A quarter-turn key lock on a cabinet door needs its cam. The cam swings up from pointing down to pointing sideways, to the left as seen from outside, and enters a groove in the aluminium door post.

Distances sideways are from the lock's axis, depths from the post's front face. The post's edge is at 17 mm. Its groove runs vertically, from 8 to 13 mm deep, with its floor at 24 mm from the axis. The lock's plug offers a shoulder at 8.2 mm depth with the door fully shut. From it stands a 6.5 mm square, 2.8 mm long, tapped M4 for a screw and a 9 mm washer.

Before locking, the door may stand 0.5 mm proud on its soft gasket, and turning the key should draw it in. Gas pressure then pushes the door outward, 18 N of it on the cam (half of 300 Pa x 0.342² m²).

Users wipe the door with mild detergent. The yearly need is 2,000.

This is a flat lever that must catch a door standing slightly open. I cut it by laser from 3 mm stainless steel 304 and grind two ramps on it.

It reaches 22.5 mm from the axis, so it enters the groove by 5.5 mm. The end is 16 mm wide. Its 3 mm corner radii keep the swept radius at 23.1 mm, 0.9 mm short of the groove's floor; square corners would leave only 0.1 mm.

With the door 0.5 mm proud, the cam's front face would meet the post 0.3 mm outside the groove. The leading edge and the tip are therefore bevelled on that face, 1.2 mm high at 20 degrees, and wedge the door inward.

The square hole is 6.7 mm for the 6.5 mm plug. At 3 mm the cam stands 0.2 mm above the plug's square, so the screw clamps it. The gas load bends the section beside the hole to about 24 MPa (18 N x 16 mm / 12 mm³), a small part of what 304 bears.

The part in CadQuery (millimetres):

```python
"""Lock cam. Ramps on the leading edge and the tip draw the door onto its gasket.
Drawn locked: x runs from the lock's axis toward the post, y up, and z inward from the plug's shoulder, 8.2 behind the post's front face"""

from math import radians, tan
import cadquery as cq

CAM_REACH = 22.5
CAM_T = 3
CAM_SQUARE = 6.5
CAM_W = 16
CAM_RAMP = 1.2
CAM_SLOPE = 20

part = (
    cq.Workplane("XY")
    .pushPoints([((CAM_REACH - CAM_W / 2) / 2, 0)])
    .rect(CAM_REACH + CAM_W / 2, CAM_W)
    .extrude(CAM_T)
    .edges("|Z")
    .fillet(3)
    .cut(cq.Workplane("XY").rect(CAM_SQUARE + 0.2, CAM_SQUARE + 0.2).extrude(CAM_T))
)

for plane, edge in (("YZ", CAM_W / 2), ("XZ", CAM_REACH)):
    ramp = (
        cq.Workplane(plane)
        .polyline([(edge, 0), (edge, CAM_RAMP), (edge - CAM_RAMP / tan(radians(CAM_SLOPE)), 0)])
        .close()
        .extrude(CAM_REACH, both=True)
    )
    part = part.cut(ramp)

result = part
```
